- Outer cover of a toy robot's right shin, fixed to the leg link inside it.
- Datum: the link's ankle pivot, and the leg's upright seam plane.
- Leg link: a flat bar, 1.8 to 6.8 mm on the inner side of the seam. It has a 5.4 mm hole 1 mm behind and 14 mm above the pivot, and a 3 mm hole 7 mm behind and 32 mm above.
- The inner cover closes against the seam. Screws may enter only from its side.
- Thigh: its lower rim is 41.5 mm up in front and 43.7 mm at the rear, open to 19.3 mm from the seam. It swings up to 4° against the shin, and no gap behind or beside it may admit a finger (5 mm).
- The thigh's knee pin, 3.9 mm, is 6 mm in front and 48.5 mm up. Its tip is 4.3 mm from the seam. It needs guiding fore and aft, but must slide up and down: as the leg swings, it moves 2.1 mm up and 1.7 mm down against the shin.
- The foot rolls 12.5° each way about an axis 13.5 mm below the pivot. As the leg swings, it also pitches 7.5° each way about the pivot. Its round boss, 3.5 to 7.5 mm in front of the pivot, has an 8.3 mm radius.
- 100,000 a year.

The cover must sit on the link without rattling, so I use the link's two holes. A 5.2 mm post goes through the larger one and ends 0.2 mm short of the link's far face. A short dowel, 2.7 mm at its tip, enters the smaller one and stops the cover from turning. Two ribs beside the post bear on the link, so that the screw from the inner side can clamp the link between both covers. The 0.2 mm is for the mould's tolerance: if a flush post comes out a little long, the inner cover seats on the post and the link stays loose. A second post at the rear holds the covers together.

The part is ABS, 1.8 mm thick, moulded with the seam as its parting plane. For fingers, a collar rises from the top into the thigh's open end. It reaches 18.8 mm from the seam, 0.5 mm inside the thigh's opening.

In front of the collar stands half of the knee's fork: a 2 mm plate with a 4.1 mm slot, open at the top, in which the pin slides.

The fork also guards fingers. The collar starts level with the pivot, and in front of it the side gap under the thigh opens to 6.4 mm when the leg swings back, and closes to about 2 mm when it swings forward, which could pinch a finger. So the fork has a level rib on its outer face, 1.1 mm thick and nearly as wide as the fork, out to 18.8 mm from the seam and with its top 43 mm above the pivot. It leaves 3.4 mm below it and under 2 mm above.

Below, the shell is open for the ankle, with a quarter-round of 10 mm radius, half of the opening for the foot's boss. It clears the boss by 1.7 mm when the leg is upright. But the foot's pitch lifts the boss by 1 mm where it passes the front wall, which leaves 0.7 mm. A radius of 9.4 mm would leave 0.1 mm, and that can go in the play of the ankle.

The inner cover has the other half of the fork and of this opening. I ask its designer for the same rib, out to 18.8 mm from the seam, and the same 10 mm radius.

The model, in CadQuery:

```python
"""Right shin outer, drawn as the left one and mirrored at the end. x = 0 is the seam and z = 0 the floor; the ankle pivot is at y = -15, z = 35. The front is toward -y, and the outside of the finished piece toward -x."""

import math
import cadquery as cq

WALL, RIB = 1.8, 1.1
DRAFT, PIN_DRAFT = 1, 0.6
LAP, LAP_PLAY = 1.2, 0.1  # the lip of a seam and its play
PILOT = 2.1
POST_D = 5.2
LEG_X, LEG_HALF = 32, 21.5
SHIN = [(-26.5, 73.8, 3.2), (-22, 21.8, 3.2), (21.5, 21.8, 3.2), (24.5, 48, 8), (23, 73.8, 3.2)]
COVER_EDGE = 2.4
KNEE = (-21, 83.5)
KNEE_PIN = 4
KNEE_LUG = (6.3, 8.3)
SHIN_SCREWS = [(-14, 49), (18, 60)]
SHIN_DOWEL = (-8, 67)
ANKLE_Z = 21.5
ANKLE_BOSS_R = 8.3
SHIN_COLLAR_X, SHIN_COLLAR = 18.8, [(-15, 72.8), (20.6, 72.8), (20.6, 85, 1), (-15, 80.5, 1)]
LINK_Y = -15
LINK_X = (25.2, 30.2)


def outline(corners, inset=0):
    """A polygon of corners (u, v) or (u, v, radius), anticlockwise, drawn smaller all round by inset."""
    points = [cq.Vector(*c[:2]) for c in corners]
    moved = []
    for k, point in enumerate(points):
        a = (point - points[k - 1]).normalized()
        b = (points[(k + 1) % len(points)] - point).normalized()
        moved.append(point + cq.Vector(0, 0, 1).cross(a + b) * (inset / (1 + a.dot(b))))
    sketch = cq.Sketch().polygon(moved + moved[:1])
    for corner, point in zip(corners, moved):
        if corner[2:]:
            nearest = cq.selectors.NearestToPointSelector(point.toTuple())
            sketch = sketch.reset().vertices(nearest).fillet(corner[2] - inset)
    return sketch.reset()


def peg(d, root, tip, at, draft=PIN_DRAFT, lead=0):
    """A round peg or core pin along x, d at its tip and thicker toward its root, with a lead-in chamfer."""
    way = math.copysign(1, tip - root)
    foot = d / 2 + abs(tip - root) * math.tan(math.radians(draft))
    end = [(tip - way * lead, d / 2), (tip, d / 2 - lead)] if lead else [(tip, d / 2)]
    return (
        cq.Workplane("XY", origin=(0, *at))
        .polyline([(root, 0), (root, foot), *end, (tip, 0)])
        .close()
        .revolve(360, (0, 0, 0), (1, 0, 0))
    )


def socket(d, mouth, floor, at):
    """A cored hole, d at its mouth and narrower toward its floor."""
    return peg(d - 2 * abs(floor - mouth) * math.tan(math.radians(PIN_DRAFT)), mouth, floor, at)


def rib(u0, u1, v0, v1, root, tip):
    """A rib along the pull, of the given section at its tip."""
    length = abs(tip - root)
    grow = length * math.tan(math.radians(PIN_DRAFT))
    plane = cq.Plane(origin=(root, (u0 + u1) / 2, (v0 + v1) / 2), xDir=(0, 1, 0), normal=(math.copysign(1, tip - root), 0, 0))
    return cq.Workplane(plane).rect(u1 - u0 + 2 * grow, v1 - v0 + 2 * grow).extrude(length, taper=PIN_DRAFT)


def pilot(floor, meet, at):
    """The cored hole in a post, with a lead-in."""
    return socket(PILOT, meet, floor, at).union(peg(PILOT - 0.1, meet - 0.1, meet + 0.4, at, draft=40))


def shin_body(inset=0):
    return (
        cq.Workplane("YZ")
        .placeSketch(outline(SHIN, inset))
        .extrude(LEG_HALF - inset, taper=DRAFT)
        .faces(">X")
        .edges()
        .fillet(COVER_EDGE - inset)
    )


COVER_ROOT = LEG_HALF - WALL + 0.4  # bosses start inside the side wall
THIGH_MEET, SHIN_MEET = -1, LINK_X[0] - LEG_X + 0.2  # the front post ends short of the link's far face, so that the screw clamps the link


def shin_notches():
    """For the links above, the ankle below, the ankle boss in front, and the steel under the knee lug."""
    top, bottom = SHIN[0][1], SHIN[1][1]
    return [
        rib(LINK_Y - 1, SHIN_COLLAR[1][0] - 1.6, top - 4, SHIN_COLLAR[2][1] + 2, -2, SHIN_COLLAR_X - 1.3),
        rib(-19.3, 18.8, bottom - 2, bottom + 4, -2, 19),
        cq.Workplane("XZ", origin=(0, -26, ANKLE_Z)).circle(ANKLE_BOSS_R + 1.7).extrude(-8),
        rib(KNEE[0] - 4.4, KNEE[0] + 4.4, top - 0.2, KNEE[1] + 5, -2, KNEE_LUG[0]),
    ]


def shin_half():
    y, top, slot = KNEE[0], SHIN[0][1], KNEE_PIN / 2 + 0.05
    lip = (
        cq.Workplane("YZ", origin=(-LAP, 0, 0))
        .placeSketch(outline(SHIN, WALL / 2 + LAP_PLAY))
        .extrude(LAP)
        .cut(cq.Workplane("YZ", origin=(-2 * LAP, 0, 0)).placeSketch(outline(SHIN, WALL)).extrude(2 * LAP))
    )
    collar = cq.Workplane("YZ").placeSketch(outline(SHIN_COLLAR)).extrude(SHIN_COLLAR_X, taper=DRAFT)
    half = shin_body().cut(shin_body(WALL)).union(lip).union(collar)
    for notch in shin_notches():
        half = half.cut(notch)

    lug = KNEE_LUG[1] - KNEE_LUG[0]
    fork = (
        cq.Workplane("YZ", origin=(KNEE_LUG[0], 0, 0))
        .placeSketch(outline([(y - 1.8, top - 1.5), (y + 4.3, top - 1.5), (y + 4.3, KNEE[1] + 4.8, 1.5), (y - 4.3, KNEE[1] + 4.8, 1.5), (y - 4.3, top + 4), (y - 1.8, top + 0.5)]))
        .extrude(lug)
        .cut(cq.Workplane("YZ", origin=(KNEE_LUG[0], y, KNEE[1] + 3)).slot2D(12 + 2 * slot, 2 * slot, 90).extrude(lug))
    )
    half = half.union(fork)
    return half.union(rib(y - 4.1, y + 4.1, KNEE[1] - 5.5 - RIB, KNEE[1] - 5.5, KNEE_LUG[0], SHIN_COLLAR_X))  # keeps fingers out of the side gap in front of the collar


def make_left_shin_outer():
    link = LINK_X[1] - LEG_X
    half = shin_half()
    for at, meet in zip(SHIN_SCREWS, (SHIN_MEET, THIGH_MEET)):
        half = half.union(peg(POST_D, COVER_ROOT, meet, at, lead=0.3))
        half = half.cut(pilot(min(LEG_HALF - WALL, meet + 21), meet, at))
    y, z = SHIN_SCREWS[0]
    for way in (1, -1):
        half = half.union(rib(y - RIB / 2, y + RIB / 2, z + way * 3.3 - 1.4, z + way * 3.3 + 1.4, COVER_ROOT, link))  # bear on the leg link
    dowel = peg(3.8, COVER_ROOT, link, SHIN_DOWEL).union(peg(2.7, link, link - 3, SHIN_DOWEL, lead=0.4))
    return half.union(dowel)


piece = make_left_shin_outer()

result = piece.mirror("YZ")
```
